- One-way coupling in a wind-up toy: it slips while the key winds, then drives the gear wheel beside it.
- It sits on the arbor's 2.5 mm square and is clamped there by staking.
- The wheel is 0.6 mm thick, and its face lies 0.05 mm from the disc. It has six windows, 60° apart. Each is 1.6 mm wide; its driving edge is straight, 2.71 mm from a parallel line through the axis, and runs from 2.3 mm out to a 4.9 mm radius.
- On the other side a fixed plate stands 0.5 mm from the disc's back.
- Torque: 28 N mm when driving, little drag when slipping.
- The tips must not reach through the wheel.
- 100,000 a year.

A separate pawl, pivot and spring would be three pieces in half a millimetre of room. A single blank of hardened 0.15 mm spring strip does all three jobs.

It has two opposite fingers, 1.1 mm wide, 2.6 to 3.7 mm out from the axis. Each starts from a shoulder at one side of the hub and runs across past it, 4.1 mm long, which lets it flex. Two fingers share the load: 28 / (2 × 3.15) = 4.4 N each, pushed end-on. That is only 27 MPa of compression, but the wheel meets the bent tip 0.35 mm off the middle of the flat strip, so the finger bends too: 4.4 × 0.35 = 1.5 N mm on a strip 1.1 × 0.15 mm adds about 370 MPa. Even if the tip curled 0.24 mm deeper, to the wheel's far face, the total would stay below 700 MPa, and hardened strip bears over 1000.

The tips are bent 20° toward the wheel and stand 0.41 mm proud, so they drop 0.36 mm into the 0.6 mm wheel. That is a safe catch, with room left for the tip to curl deeper under load. The shallow slope is also the ramp that lifts the finger out when winding. The square hole is 2.6 mm, an easy fit before staking. With six windows and opposite fingers it clicks every 60°.

The model, in CadQuery:

```python
"""Ratchet disc."""

import math

import cadquery as cq

PLAY = 0.1
RATCHET_SQUARE = 2.5
RATCHET_T, RATCHET_HUB_R, FINGER_IN, FINGER_W, FINGER_ROOT, FINGER_ARM = 0.15, 2.1, 2.6, 1.1, -1.4, 1.3
FINGER_BEND, FINGER_BEND_R, FINGER_ANGLE, FINGER_TIP = 1.4, 0.6, 20, 1.1


def rounded(corners, thickness):
    """A plate inside corners (u, v, radius)."""
    plate = cq.Workplane("XY").polyline([c[:2] for c in corners]).close().extrude(thickness)
    for u, v, radius in corners:
        if radius:
            plate = plate.edges(cq.selectors.NearestToPointSelector((u, v, thickness / 2))).fillet(radius)
    return plate


def ratchet_outline(finger_end):
    """Corners of the ratchet disc, with its fingers ending at finger_end."""
    hub, top, back = RATCHET_HUB_R, FINGER_IN + FINGER_W, FINGER_ROOT - FINGER_ARM
    half = [(hub, hub, 1.5), (FINGER_ROOT, hub, 0.2), (FINGER_ROOT, FINGER_IN, 0.2), (finger_end, FINGER_IN, 0), (finger_end, top, 0), (back, top, 1.2), (back, 0.6, 0.5), (-hub, 0, 0.5)]
    return half + [(-u, -v, r) for u, v, r in half]


def bend_point(radius, angle):
    """Point (x, z) of the bend, at angle from its start."""
    a = math.radians(angle)
    return FINGER_BEND + radius * math.sin(a), RATCHET_T + FINGER_BEND_R - radius * math.cos(a)


square = (
    cq.Workplane("XY")
    .rect(RATCHET_SQUARE + PLAY, RATCHET_SQUARE + PLAY)
    .extrude(RATCHET_T)
    .edges("|Z")
    .fillet(0.3)
)
disc = rounded(ratchet_outline(FINGER_BEND), RATCHET_T).cut(square)

# The fingers' tips are bent toward the main wheel
outer_r = FINGER_BEND_R + RATCHET_T
tip = (
    cq.Workplane("XZ", origin=(0, FINGER_IN + FINGER_W, 0))
    .moveTo(FINGER_BEND, 0)
    .threePointArc(bend_point(outer_r, FINGER_ANGLE / 2), bend_point(outer_r, FINGER_ANGLE))
    .polarLine(FINGER_TIP, FINGER_ANGLE)
    .polarLine(RATCHET_T, FINGER_ANGLE + 90)
    .lineTo(*bend_point(FINGER_BEND_R, FINGER_ANGLE))
    .threePointArc(bend_point(FINGER_BEND_R, FINGER_ANGLE / 2), (FINGER_BEND, RATCHET_T))
    .close()
    .extrude(FINGER_W)
)

result = disc.union(tip).union(tip.rotate((0, 0, 0), (0, 0, 1), 180))
```
